- Encloses and grounds a 1U rack power strip. Datum: mid-width, front face, underside; mm.
- Rack: panel 482.6 wide, screws on 465.1 x 31.75; body under 450; height 43.7 with a 1.2 lid.
- Twin outlets, 21 up: front x = -39.5, 39.5, 118.5; rear -169, -90, -11, 68, 147. Each has two noses, 28.4 long and 33.4 high, 38.9 apart, and a 3.5 screw between them pulling inward with 108 N.
- Front: 5 mm lamps at -138, -118.5, -99; switch cut-out 12.7 x 28.4 at 200.5.
- Rear: bushing hole 15.9, flats 14, at 198.
- Floor: 4.2 pillars at (-214.5, 20), (-214.5, 36), (-109.5, 20), (-82, 38); 4 mm stud at (208, 56).
- Lid: 445 x 90, M3 screws at x = 0, ±203, 8.5 from its long edges.
- Separate plates close the ends.
- 20,000 a year.

The outlet screws decide the sheet. Each pulls on the web between two windows, 9.9 mm wide and 6 mm at the screw hole. Built in over about 24 mm, it sees 127 MPa in 1.6 mm steel and 225 MPa in 1.2 mm, which would yield. So it is DC01, 1.6 mm.

One blank gives floor, front, rear, ears and two 14 mm top flanges for the lid. At 20,000 a year a die pays. The bends are wiped under a pad, because the windows come within 4 mm of the underside and would reach into a press brake's V.

The windows clear the noses by 0.3 mm all round. Notches part the ears from the bends. The ears sit 0.6 mm above the floor's underside, so that the closed case is centred in its rack unit.

The sheet is too thin for a good M3 thread, so the lid's holes are drawn into collars 2.9 mm deep. Their countersinks clear the screw heads and leave 2.3 mm of thread. Powder coat follows, with threads and ground point masked.

CAD program (CadQuery, mm):

```python
"""Chassis."""

import cadquery as cq

WIDTH, DEPTH, HEIGHT = 445, 90, 42  # 96 deep over the outlet faces
SHEET, BEND_R = 1.6, 0.8
CORNER = SHEET + BEND_R
MID = HEIGHT / 2
FLANGE = 14
RELIEF = CORNER + SHEET / 4  # depth of the notches between ears and bends
COVER_T = 1.2
TOP = HEIGHT + COVER_T
COVER_PITCH, COVER_INSET = 203, 8.5
COVER_SCREWS = [(i * COVER_PITCH, y) for i in (-1, 0, 1) for y in (COVER_INSET, DEPTH - COVER_INSET)]
M3, M3_COLLAR, COLLAR_SINK = 3, 1.3, 4.2  # the sink clears the head's cone and leaves 2.3 of thread
PANEL, EAR_H, EAR_R = 482.6, 42, 4
EAR_Z = TOP / 2  # the closed case stands in the middle of its U
RACK_PITCH, RACK_SLOT = (465.1, 31.75), (10.3, 7)
PAIR = 38.9
PAD_D = 33.4
PAD_FLATS = 28.4
PAD_R = 3
PAD_PLAY = 0.3
DUPLEX_PITCH = 79
REAR_MIDDLE = -11  # leaves room for the cord
FRONT_X = [(i - 0.5) * DUPLEX_PITCH for i in range(3)]
REAR_X = [REAR_MIDDLE + (i - 2) * DUPLEX_PITCH for i in range(5)]
SCREW_HOLE = 3.9
BREAKER_X, BREAKER_CUT = 200.5, (12.7, 28.4)
LED_X = (-138, -118.5, -99)
LED_HOLE = 6
CORD_X = 198
CORD_HOLE = 15.9
CORD_FLATS = 14
BOARD_AT = (-219, 4)
STANDOFF_D = 4.2
SHIELD_AT = (57, 24)
SHIELD_SCREWS = [(-52.5, 8), (52.5, -8)]
BOARD_HOLES = [(SHIELD_AT[0] + x, SHIELD_AT[1] + y) for x, y in SHIELD_SCREWS] + [(4.5, 16), (137, 34)]
STANDOFFS = [(BOARD_AT[0] + x, BOARD_AT[1] + y) for x, y in BOARD_HOLES]
STUD_AT = (208, 56)
STUD_D = 4


def pad_outline(play=0):
    pad = flatted(PAD_D + 2 * play, PAD_FLATS + 2 * play)
    return pad.edges("|Y").fillet(PAD_R + play)


def flatted(diameter, flats):
    flat = cq.Workplane("XZ").rect(flats, 2 * diameter).extrude(-SHEET)
    return cq.Workplane("XZ").circle(diameter / 2).extrude(-SHEET).intersect(flat)


def duplex_cutouts(centres):
    cutouts = (
        cq.Workplane("XZ", origin=(0, 0, MID))
        .pushPoints([(x, 0) for x in centres])
        .circle(SCREW_HOLE / 2)
        .extrude(-SHEET)
    )
    pad = pad_outline(PAD_PLAY)
    for x in centres:
        for side in (-1, 1):
            cutouts = cutouts.union(pad.translate((x + side * PAIR / 2, 0, MID)))
    return cutouts


# floor, front, rear and top flanges
middle = cq.Workplane("XY", origin=(0, DEPTH / 2, MID))
inside = middle.box(WIDTH, DEPTH - 2 * SHEET, HEIGHT - 2 * SHEET).edges("|X").fillet(BEND_R)
opening = cq.Workplane("XY", origin=(0, DEPTH / 2, HEIGHT)).box(WIDTH, DEPTH - 2 * FLANGE, 4 * SHEET)
chassis = (
    middle.box(WIDTH, DEPTH, HEIGHT)
    .edges("|X")
    .fillet(CORNER)
    .cut(inside)
    .cut(opening)
)

# ears
ear_plane = cq.Workplane("XZ", origin=(0, 0, EAR_Z))
front_plane = cq.Workplane("XZ", origin=(0, 0, MID))
ears = (
    ear_plane.rect(PANEL, EAR_H)
    .extrude(-SHEET)
    .edges("|Y")
    .fillet(EAR_R)
    .cut(ear_plane.rect(WIDTH + 2 * SHEET, EAR_H).extrude(-SHEET))
    .cut(ear_plane.rarray(*RACK_PITCH, 2, 2).slot2D(*RACK_SLOT).extrude(-SHEET))
    .union(front_plane.rect(WIDTH + 2 * SHEET, HEIGHT - 2 * RELIEF).extrude(-SHEET))
)
chassis = chassis.union(ears)

chassis = (
    chassis.cut(duplex_cutouts(FRONT_X))
    .cut(front_plane.pushPoints([(x, 0) for x in LED_X]).circle(LED_HOLE / 2).extrude(-SHEET))
    .cut(front_plane.center(BREAKER_X, 0).rect(*BREAKER_CUT).extrude(-SHEET))
)

chassis = (
    chassis.cut(duplex_cutouts(REAR_X).translate((0, DEPTH - SHEET, 0)))
    .cut(flatted(CORD_HOLE, CORD_FLATS).translate((CORD_X, DEPTH - SHEET, MID)))
)

# tapped collars
top_plane = cq.Workplane("XY", origin=(0, 0, HEIGHT))
collars = top_plane.pushPoints(COVER_SCREWS).circle((M3 + SHEET) / 2).extrude(-(SHEET + M3_COLLAR))
chassis = (
    chassis.union(collars)
    .copyWorkplane(top_plane)
    .pushPoints(COVER_SCREWS)
    .cskHole(M3, COLLAR_SINK, 90, SHEET + M3_COLLAR)
)

floor_plane = cq.Workplane("XY")
chassis = (
    chassis.cut(floor_plane.pushPoints(STANDOFFS).circle(STANDOFF_D / 2).extrude(SHEET))
    .cut(floor_plane.pushPoints([STUD_AT]).circle(STUD_D / 2).extrude(SHEET))
)

result = chassis
```
